A sleeve that carries a worm shaft can turn in the body of a rotary table. This part presses on the sleeve from above and keeps it from turning while the table is in use.

Take the sleeve's surface, a groove 7 mm wide and 17 mm from the sleeve's axis, as zero height.

- The body above it is iron, with a tapped M6 hole that comes out at 6 mm height.
- Tooth forces try to turn the sleeve with 1 N m. Assume a friction of 0.1.
- It is worked by bare hand, through a standard 5 mm pin, 28 mm long, set crosswise.
- The table's rim, 30 mm thick, starts at 4 mm height and passes 19.7 mm from the screw's axis. The pin must swing clear of it and of the body.
- Coolant and oil; 1,500 a year.

Friction acts under the tip and on the far side of the sleeve. Holding 1 N m therefore takes about 1 N m / (0.1 × 34.5 mm) = 290 N. An M6 screw gives that for some 0.2 N m, or 7 N at each end of the 28 mm pin, so no spanner is needed.

The screw is turned from free-cutting steel bar and blackened. Its shank is 18 mm long, with thread on the first 14 mm, which puts the head 12 mm above the body and leaves room for fingers under the pin. The pin reaches 14 mm from the axis and clears the table's rim by more than 5 mm.

The head is 10 mm across and 10 mm high. A 4.98 mm cross hole through its middle holds the pin by a press fit, with 2.5 mm of steel on every side. The tip is chamfered and fits inside the groove.

The part in OpenSCAD (millimetres):

```openscad
// Lock screw. Its origin is the tip.

$fn = 96;

EDGE = 0.5; // usual chamfer
TIGHT = 0.02; // press fits
LOCK_M = 6;
LOCK_L = 18;
LOCK_HEAD_D = 10;
LOCK_HEAD_H = 10;
BAR_D = 5;

eps = 0.01;

module shank() {
    r = LOCK_M / 2;
    rotate_extrude()
        polygon([
            [0, 0],
            [r - EDGE, 0],
            [r, EDGE],
            [r, LOCK_L + eps], // runs into the head
            [0, LOCK_L + eps]
        ]);
}

module head() {
    r = LOCK_HEAD_D / 2;
    translate([0, 0, LOCK_L])
        rotate_extrude()
            polygon([
                [0, 0],
                [r - EDGE, 0],
                [r, EDGE],
                [r, LOCK_HEAD_H - EDGE],
                [r - EDGE, LOCK_HEAD_H],
                [0, LOCK_HEAD_H]
            ]);
}

module bar_hole() {
    translate([0, 0, LOCK_L + LOCK_HEAD_H / 2])
        rotate([0, 90, 0])
            cylinder(h = 2 * LOCK_HEAD_D, d = BAR_D - TIGHT, center = true);
}

module screw() {
    difference() {
        union() {
            shank();
            head();
        }
        bar_hole();
    }
}

screw();
```
